A 160 kg battery rolls sideways out of a driverless truck on two bought tracks, and this part is the floor that carries them. It fits between two steel bulkheads 402 mm apart, with side beams 476 mm to each side of the truck's middle. The battery's centre line lies 185 mm from the rear bulkhead. The tracks are 800 mm long and lie 150 mm to each side of that line, each held by M6 screws at 135 and 315 mm left and right of the middle. At each end an angle stops the battery: its foot covers 380 to 420 mm from the middle, and two M10 bolts hold it at 403 mm, 100 mm to each side of the line. Build 300 a year for dry indoor use.

I use one flat plate of S235, 840 x 402 x 12 mm, laser cut and welded to both bulkheads along its long edges.

Strength doesn't set the thickness. The tracks lie close to the bulkheads, 35 and 67 mm away, so half the battery's 1570 N on each bends the plate by only about 2 MPa. The threads do: 12 mm gives an M10 bolt 1.2 diameters of grip, so the stops and tracks screw straight into the plate and nobody has to hold a nut under it.

The plate ends at 420 mm, flush with the stops' feet, so each foot is supported over its whole width. All twelve holes, four M10 and eight M6, are tapped through in one jig, which keeps the two tracks parallel.

The model, in CadQuery:

```python
"""Battery deck. x = 0 is the truck's middle, y = 0 lies 545 mm behind the rear bulkhead's front face, and the plate's top is at z = 0."""

import cadquery as cq


def both_sides(points):
    return [(s * p[0], *p[1:]) for s in (1, -1) for p in points]


MID_Y = 530
MID_T = 15
FRONT_Y = 947
BATTERY_HALF = 380
BATTERY_Y = (565, 895)
BATTERY_MID, BATTERY_STOP, STOP_BOLTS = sum(BATTERY_Y) / 2, (40, 60, 6), both_sides([(100,)])  # an angle is bolted down at each end of the battery
BATTERY_BOLTS = both_sides([(BATTERY_HALF + 23, BATTERY_MID + y) for y, in STOP_BOLTS])
TRACK_W = 40
TRACK_WALL = 3
TRACK_SCREWS = (-315, -135, 135, 315)
TRACK_OFF = (BATTERY_Y[1] - BATTERY_Y[0]) / 2 + 2 + TRACK_WALL - TRACK_W / 2
BED_T = 12


result = (
    cq.Workplane("XY", origin=(0, MID_Y + MID_T, -BED_T))
    .box(2 * (BATTERY_HALF + BATTERY_STOP[0]), FRONT_Y - MID_Y - MID_T, BED_T, centered=(True, False, False))
    .faces(">Z")
    .workplane(origin=(0, 0, 0))
    .pushPoints(BATTERY_BOLTS)
    .hole(10)
    .pushPoints([(x, BATTERY_MID + s * TRACK_OFF) for x in TRACK_SCREWS for s in (1, -1)])
    .hole(6)
)
```
